Two connecting rods drive the wings of a toy bird from one crank gear. This part gives each its throw.

Datum: the crank's axis and the front face of a boss on the gear; distances run forward.

- Both throws are 2.4 mm from the axis. Seen from the front, the left rod's lies 64° clockwise from the right rod's.
- Right rod: from 0.1 to 1.1 mm. Left rod: from 2.4 to 3.4 mm. Their eyes are bored 0.1 mm over the journals, and they must stay on.
- The boss is centred on the right throw, 4.5 mm across at its face and 2.8 mm deep. Its hole is shaped to suit this part.
- The head of the gear's axle pin, 2.1 mm across, lies on the crank's axis, 0.1 mm behind the boss's face. The boss is cut away round it to 2.3 mm across.
- A headed steel pin is in stock: head 2.0 x 0.5, shank 1.5 x 1.2, knurled tip 1.0 x 3.3.
- 15.5 turns a second; 3 N on each rod, 8 N on one at a stall.
- Needed: 200,000 a year.

The left rod overhangs most: 8 N at 2.9 mm puts 23 N mm on the joint with the gear. A D-shaped shank of 2.7 mm, pressed 1.8 mm into the boss, carries the torque. Three crush ribs take up any play. The stock steel pin goes through the shank into the gear, shares the bending and keeps the link in. Its head is sunk in the web, clear of the left rod.

The web is 1.1 mm thick and fills the space between the rods with 0.1 mm to each. Both journals are 2.8 mm across and 1.2 mm long.

The right rod is trapped between web and boss. The left one goes on last, so its journal is hollow, and the end is rolled over hot to a 3.6 mm rim. That saves a screw or clip. Nylon stakes well and is tough. The mould parts at the web, so no seam runs along a journal.

The model, in CadQuery:

```python
"""Crank link, drawn with the end of its left journal rolled over. It is moulded as a straight tube, which stands 0.9 mm past the journal's 1.2 mm.
The origin is on the crank's axis, 1 mm ahead of the boss's face; x runs to the right throw, y aft."""

from math import cos, radians, sin, sqrt
import cadquery as cq

GRIP = 0.015
PLAY = 0.1  # end play of wheels, rockers and rods
LEAD_IN, PIN_LEAD_IN, ROOT_R = 0.3, 0.15, 0.3  # chamfers of seats and of pin holes, fillets of moulded pieces
PIN_HEAD_T = 0.5
ROD_PIN_D, ROD_PIN_LENGTH, ROD_PIN_HEAD, ROD_PIN_TIP_D, ROD_PIN_TIP_L = 1.5, 1.2, 2, 1, 3.3  # goes through the crank link into the gear, and keeps it in
ROD_T = 1.0
THROW, THROW_PHASE, JOURNAL_D = 2.4, 64, 2.8  # the phase keeps both sides in step
RIGHT_ROD_Y, LEFT_ROD_Y = 0.9, -1.4  # rear faces of the rods
LINK_W, SHANK_D, SHANK_FLAT, SHANK_L = 3.8, 2.7, 0.75, 1.8
STAKE_D, STAKE_T, STAKE_BORE = 3.6, 0.5, 1.2  # the left journal's hollow end is rolled over hot, and keeps the rod on
SHANK_RIB, SHANK_RIB_ANGLES = (0.4, 0.04), (-80, 0, 80)  # crush ribs: width and height, places
CRANK_PIN_X, CRANK_PIN_Y = 2.6, LEFT_ROD_Y + 2 * PLAY + PIN_HEAD_T  # the pin through the shank, its head sunk in the web


def polar(r, angle):
    return r * cos(radians(angle)), r * sin(radians(angle))


def station(y):
    """A plane across the bird, seen from the front."""
    return cq.Workplane("XZ", origin=(0, y, 0))


def shank_outline(plane, grow=0):
    """The D of the crank link's shank, its flat toward the crank's axis."""
    r = (SHANK_D + grow) / 2
    flat_x = THROW - SHANK_FLAT - grow / 2
    half = sqrt(r**2 - (THROW - flat_x) ** 2)
    return plane.moveTo(flat_x, -half).threePointArc((THROW + r, 0), (flat_x, half)).close()


def rims(part, d, y):
    """The round edges of that diameter at that station."""
    return part.edges("%CIRCLE").filter(lambda e: abs(2 * e.radius() - d) < 0.005 and abs(e.Center().y - y) < 0.005)


end_d = STAKE_D
end_l = STAKE_T

first, second = (THROW, 0), polar(THROW, -THROW_PHASE)
web_rear, web_front, journal_l = RIGHT_ROD_Y - ROD_T - PLAY, LEFT_ROD_Y + PLAY, ROD_T + 2 * PLAY

link = (
    station(web_rear)
    .center((first[0] + second[0]) / 2, (first[1] + second[1]) / 2)
    .slot2D(2 * THROW * sin(radians(THROW_PHASE / 2)) + LINK_W, LINK_W, 90 - THROW_PHASE / 2)
    .extrude(web_rear - web_front)
)
for place, y, d, length in (
    (first, RIGHT_ROD_Y + PLAY, JOURNAL_D, journal_l),
    (second, web_front, JOURNAL_D, journal_l),
    (second, web_front - journal_l, end_d, end_l),
):
    link = link.union(station(y).moveTo(*place).circle(d / 2).extrude(length))
link = link.faces("<Y").edges().fillet(ROOT_R)
link = link.cut(station(web_front).moveTo(*second).circle(STAKE_BORE / 2).extrude(journal_l + end_l))

link = link.union(shank_outline(station(RIGHT_ROD_Y + PLAY), GRIP).extrude(-SHANK_L))
link = link.faces(">Y").edges().chamfer(PIN_LEAD_IN)
for angle in SHANK_RIB_ANGLES:
    x, z = polar(SHANK_D / 2 + SHANK_RIB[1] - SHANK_RIB[0] / 2, angle)
    link = link.union(
        station(RIGHT_ROD_Y + PLAY)
        .moveTo(first[0] + x, first[1] + z)
        .circle(SHANK_RIB[0] / 2)
        .extrude(-(SHANK_L - LEAD_IN))
    )

pin_seat = station(CRANK_PIN_Y).center(CRANK_PIN_X, 0)
link = (
    link.cut(pin_seat.circle(ROD_PIN_HEAD / 2 + PLAY).extrude(CRANK_PIN_Y - web_front, combine=False))
    .cut(pin_seat.circle((ROD_PIN_D - GRIP) / 2).extrude(-ROD_PIN_LENGTH, combine=False))
    .cut(pin_seat.circle((ROD_PIN_TIP_D - GRIP) / 2).extrude(-(ROD_PIN_LENGTH + ROD_PIN_TIP_L), combine=False))
)
link = rims(link, ROD_PIN_D - GRIP, CRANK_PIN_Y).chamfer(PIN_LEAD_IN)

result = link
```
